- Closes the top of an upright slide's housing, holds the upper end of its front cover, and stops the slide if it overruns.
- Datum: the housing's centre line, y forward from the rail seat (mm).
- Housing end: 96 wide, its back at y -64; M3 threads at x ±44.75, y 19, and x ±28, y -6, each 9 deep.
- Front cover: a 2 mm shell that rests on a cylinder of 160 radius with its crown at y 39. Its two M3 screws point at the cylinder's axis, 5 degrees either side of centre, 5 above the housing's end.
- Two rubber buffers strike the underside at x ±15, y 29, with 0.6 kN together.
- Seen and touched by operators.
- One per machine, 300 a year.

Two jobs set the thickness: the cover's M3 screws enter the rim, and the buffers strike from below. At 8 mm there is metal on both sides of threads 5 mm up.

Each buffer's 300 N acts about 30 mm inside the outer screws. Counting only the 12 mm wide strip behind the cover's threads, the stress is 300 x 30 / (12 x 8² / 6) = 70 MPa, well below the yield of 6061-T6. The blow lands 10 mm ahead of the front screws, which then take about 420 N each.

The plan follows the housing's 96 mm width and its back. The front is an arc of 160 mm radius, so the cover lies on it without a bracket. The front corners are rounded to 4 mm.

The cap is milled from plate, and the two radial holes are drilled and tapped in a jig.

Milling would leave the top edges sharp, and operators touch them, so a 0.3 mm chamfer runs all round the top; it still clears the heads of the outer screws.

The model, in build123d:

```python
"""Z cap."""

import math
from collections import namedtuple
from functools import cache
from build123d import *

PLATE = 2
Z_HALF = 48
Z_BACK = -64
Z_CAP_T = 8
Z_ARCH = 160
Z_CROWN = 39
Z_COVER_SCREW_ANGLE = 5
Z_COVER_SCREW_IN = 5
Z_CAP_SCREWS = [(-44.75, 19), (44.75, 19), (-28, -6), (28, -6)]
REAR = (0, 1, 0)
DOWN = (0, 0, -1)
STANDING = (Align.CENTER, Align.CENTER, Align.MIN)
COARSE = {3: 0.5, 4: 0.7, 5: 0.8, 6: 1}
CLEARANCE = {3: 3.4, 4: 4.5, 5: 5.5, 6: 6.6}
DRILL_POINT = 140
EDGE_BREAK = 0.3  # the chamfer on the top edges, which a hand meets
Holes = namedtuple("Holes", "kind d at along depth blind pitch bore sink", defaults=(False, None, None, 0))


def clear(size, at, along, depth, **more):
    return Holes("drill", CLEARANCE[size], at, along, depth, **more)


def tapped(size, at, along, depth, blind=False, pitch=None, **more):
    return Holes("tap", size, at, along, depth, blind, pitch or COARSE[size], **more)


def core_of(row):
    """Diameter and depth that are drilled for a row."""
    if row.kind == "tap":
        return round(row.d - row.pitch, 1), row.depth + 2 * row.pitch * row.blind
    if row.kind == "ream":
        return round(row.d - 0.2, 1), row.depth + 0.5 * row.blind
    return row.d, row.depth


def rods(d, at, along, length, mode=Mode.ADD):
    with Locations(*[Plane(p, z_dir=along) for p in at]):
        Cylinder(d / 2, length, align=STANDING, mode=mode)


def outline(*corners):
    """A face through corners (x, y) or (x, y, radius)."""
    points, arcs = [Vector(c[0], c[1]) for c in corners], []
    for k, (corner, here) in enumerate(zip(corners, points)):
        back, on = (points[k - 1] - here).normalized(), (points[(k + 1) % len(points)] - here).normalized()
        if len(corner) > 2:
            half = math.radians(back.get_angle(on)) / 2
            leg, rise = corner[2] / math.tan(half), corner[2] / math.sin(half) - corner[2]
            arcs.append([here + back * leg, here + (back + on).normalized() * rise, here + on * leg])
        else:
            arcs.append([here])
    edges = []
    for arc, following in zip(arcs, arcs[1:] + arcs[:1]):
        if len(arc) > 1:
            edges.append(Edge.make_three_point_arc(*arc))
        if (arc[-1] - following[0]).length > 1e-6:
            edges.append(Edge.make_line(arc[-1], following[0]))
    face = Face(Wire(edges))
    return face if face.normal_at().Z > 0 else -face


def both_sides(half):
    return half + [(-c[0], *c[1:]) for c in reversed(half) if c[0]]


def cut_holes(table):
    for row in table.values():
        rods(row.d, row.at, row.along, row.depth, Mode.SUBTRACT)
        if row.blind:
            d, depth = core_of(row)
            if depth > row.depth:
                rods(d, row.at, row.along, depth, Mode.SUBTRACT)
            with Locations(*[Plane(p, z_dir=row.along).offset(depth) for p in row.at]):
                Cone(d / 2, 0, d / 2 / math.tan(math.radians(DRILL_POINT / 2)), align=STANDING, mode=Mode.SUBTRACT)
        if row.bore:
            rods(row.bore[0], row.at, row.along, row.bore[1], Mode.SUBTRACT)
        if row.sink:
            with Locations(*[Plane(p, z_dir=row.along) for p in row.at]):
                Cone(row.sink / 2, row.d / 2 - 0.1, (row.sink - row.d) / 2 + 0.1, align=STANDING, mode=Mode.SUBTRACT)


Z_ARCH_W = Z_CROWN - Z_ARCH
Z_COVER_RAYS = {name: Vector(REAR).rotate(Axis.Z, s * Z_COVER_SCREW_ANGLE) for name, s in (("first cover", -1), ("second cover", 1))}
Z_CAP_HOLES = {"housing": clear(3, [(v, w, Z_CAP_T) for v, w in Z_CAP_SCREWS], DOWN, Z_CAP_T),
               **{name: tapped(3, [ray * Z_ARCH + (0, Z_ARCH_W, Z_COVER_SCREW_IN)], -ray, 7, True) for name, ray in Z_COVER_RAYS.items()}}


@cache
def make_z_cap(back):
    with BuildPart() as cap:
        with BuildSketch() as plan:
            add(outline(*both_sides([(Z_HALF, back, 1), (Z_HALF, Z_CROWN + PLATE)])))
            with Locations((0, Z_ARCH_W)):
                Circle(Z_ARCH, mode=Mode.INTERSECT)
            fillet(plan.vertices().group_by(Axis.Y)[-1], 4)
        extrude(amount=Z_CAP_T)
        chamfer(cap.edges().group_by(Axis.Z)[-1], EDGE_BREAK)
        cut_holes(Z_CAP_HOLES)
    return cap.part


result = make_z_cap(Z_BACK)
```
